A parcel robot's suction tool needs a part that joins its vacuum ejector to an adapter on the wrist, 72 mm apart. The adapter has a 30 mm bore, 12 mm deep, four M5 threads on an 81 mm circle, and a 4 mm pin that stands 3 mm proud at 28 mm radius, midway between two of the threads. The ejector has a male M20 × 1.5 thread, 12 mm long, and a 48 mm shoulder. A 10 mm air hose comes through the adapter's centre and must reach the ejector's inlet inside that thread. A 4 mm cable comes with it, but has to get out sideways to a socket 34 mm off the axis. The wrist allows 22 N m of bending. Tools are swapped on site, and 1,500 are built a year.

Swapping the tool should mean four screws and no adjustment. So the foot is a 92 mm disc, 6 mm thick, with four 5.5 mm holes and a reamed hole for the pin. An 8 mm long spigot enters the adapter before the 3 mm pin does, so the stem is centred first and then turned until the pin drops in.

It is turned from 6061-T6 to keep the wrist's load down, then tumbled and anodised. An 18.4 mm bore takes hose and cable side by side and opens into a 15 mm deep M20 × 1.5 thread. A 22 mm cross hole, centred 30 mm above the joint, lets the cable out and gives fingers access to the hose.

The body tapers from 68 to 60 mm, which gives the ejector's shoulder a full seat. Even across the cross hole, 22 N m makes less than 2 MPa.

The part in OpenSCAD (millimetres):

```openscad
// Tool stem. z = 0 is the bottom of the adapter's bore: the joint lies at z = 12, and the ejector's shoulder at z = 84.

$fn = 96;
eps = 0.01;

LEAD = 0.5;
SLIP = 0.02;
CLEAR_5 = 5.5;
TOOL_PIN = [0, 28];
ADAPTER_Z = 12;
STEM_Z = 84;
STEM_R = 46;
STEM_T = 6;
STEM_PILOT = 30;
STEM_SPOTS = [81, 4, 45];  // four screws free the whole tool, and a pin clocks it again


// The corners [r, z] of a turned profile; a third number is a chamfer.
function chamfered(profile) = let (n = len(profile)) [
    for (k = [0 : n - 1])
        let (p = profile[k], corner = [p[0], p[1]])
        each (len(p) > 2
            ? [for (other = [profile[(k + n - 1) % n], profile[(k + 1) % n]])
                let (along = [other[0], other[1]] - corner)
                corner + along * p[2] / norm(along)]
            : [corner])
];


// A solid of revolution.
module spun(profile) {
    rotate_extrude() polygon(chamfered(profile));
}


// Spots on a bolt circle.
module ring(d, count, first = 0) {
    for (k = [0 : count - 1])
        rotate([0, 0, first + 360 * k / count]) translate([d / 2, 0, 0]) children();
}


// The cutters have their mouth at z = 0 and go up into the piece.
module lead_in(d) {
    r = d / 2;
    translate([0, 0, -eps])
        cylinder(r1 = r + LEAD + eps, r2 = r - LEAD, h = 2 * LEAD + eps);
}


module hole(d, depth) {
    translate([0, 0, -eps]) cylinder(d = d, h = depth + eps);
}


module reamed(d, depth) {
    r = d / 2;
    spun([[0, -eps], [r, -eps], [r, depth], [r - 0.1, depth], [r - 0.1, depth + 1], [0, depth + 1 + 0.36 * r]]);
}


TOOL_STEM = [
    [9.2, 4],
    [STEM_PILOT / 2 - SLIP, 4, 1],
    [STEM_PILOT / 2 - SLIP, ADAPTER_Z],
    [STEM_R, ADAPTER_Z, LEAD],
    [STEM_R, ADAPTER_Z + STEM_T, LEAD],
    [34, ADAPTER_Z + STEM_T],
    [30, STEM_Z, 2],
    [10, STEM_Z],
    [10, STEM_Z - 15],
    [9.2, STEM_Z - 15]
];
STEM_WINDOW = [42, 22];  // height of its centre, diameter

difference() {
    spun(TOOL_STEM, $fn = 192);

    // window
    translate([0, 0, STEM_WINDOW[0]]) rotate([0, 90, 0])
        cylinder(d = STEM_WINDOW[1], h = 80, center = true);

    // screws
    translate([0, 0, ADAPTER_Z])
        ring(STEM_SPOTS[0], STEM_SPOTS[1], STEM_SPOTS[2])
            hole(CLEAR_5, STEM_T + 0.5);

    // pin
    translate([TOOL_PIN[0], TOOL_PIN[1], ADAPTER_Z]) {
        reamed(4.03, 4);
        lead_in(4);
    }
}
```
